- Keeps a coil's wire off the front end of one stator tooth and guides it during winding.
- Datum: the iron's end face, z = 0 outward; x runs outward from the motor's axis along the tooth.
- Tooth: 4.5 wide, from x = 14.5 to 23.4. The yoke behind it has a 1.3 hole at x = 25.3.
- A 0.2 film lies on each flank of the tooth and stands 2 mm past the iron.
- Coil: 60 turns of 0.51 mm wire, building up 1.3 at the tooth's tip and 3.6 at the yoke.
- Neighbouring teeth follow at 30°.
- Room: radius 13.35 to 26.3; height 5.5 near the bore, 7.2 between radii 23 and 25.8.
- Winding at about 115 °C, 110 V motor; resin is cast round it later.
- 1.2 million a year.

Here the wire turns round the iron's sharp end under tension, hot and live. Moulded PBT with 30% glass, in a flame-retardant grade, stands the heat and holds thin walls.

The bridge is as wide as the tooth, 4.5, so the films run up its flanks without a step. It is 2.2 high, 0.2 more than the films. Its upper edges have 0.5 radii for the wire to bend over. These start at 1.7, so the films' last 0.3 stands free beside them, and the wire presses it inward onto the radii as it bends.

Two walls keep the turns in place. With the bridge, the coil reaches 3.5 at the tip and 5.8 at the yoke, so the lip is 3.8 high and the outer wall 6. The wall is 11.6 wide and stays inside its own 30 degrees.

A peg of 1.2, 2 mm long, locates the piece in the yoke until the coil traps it. The mould parts on the face that lies on the iron, and the walls and peg have 1° of draft.

CAD program (build123d, mm):

```python
"""Front insulator."""

from functools import cache
from build123d import *

PLASTIC_DRAFT = 1
TOOTH_W = 4.5
YOKE_X = 23.4
SHOE_X = 14.5
LINER_T = 0.2
LINER_LAP = 2
BRIDGE_T, WALL_T, WALL_W, WALL_H, LIP_T, LIP_W, LIP_H = LINER_LAP + LINER_T, 1.3, 11.6, 6, 1, 6.4, 3.8
PEG_X = 25.3
PEG_D = 1.2
PEG_L = 2
INSULATOR_BOSS_D = 1.8
BASE = (Align.CENTER, Align.CENTER, Align.MIN)


@cache
def make_front_insulator():
    """Sits on the core's end at z = 0, between the two liners: a bridge for the wire, an inner lip, an outer wall, and a peg in the yoke."""
    with BuildPart() as insulator:
        with Locations(((SHOE_X + YOKE_X) / 2, 0)):
            Box(YOKE_X - SHOE_X + LIP_T, TOOTH_W, BRIDGE_T, align=BASE)
        fillet(insulator.edges().filter_by(Axis.X).group_by(Axis.Z)[-1], 0.5)
        for x, thick, wide, high in ((SHOE_X - LIP_T / 2, LIP_T, LIP_W, LIP_H), (YOKE_X + WALL_T / 2, WALL_T, WALL_W, WALL_H)):
            with BuildSketch():
                with Locations((x, 0)):
                    Rectangle(thick, wide)
            extrude(amount=high, taper=PLASTIC_DRAFT)
        with BuildSketch():
            SlotCenterPoint((PEG_X - 0.4, 0), (PEG_X, 0), INSULATOR_BOSS_D)
        extrude(amount=BRIDGE_T, taper=PLASTIC_DRAFT)
        with BuildSketch():
            with Locations((PEG_X, 0)):
                Circle(PEG_D / 2)
        extrude(amount=-PEG_L, taper=PLASTIC_DRAFT)
    return insulator.part


result = make_front_insulator()
```
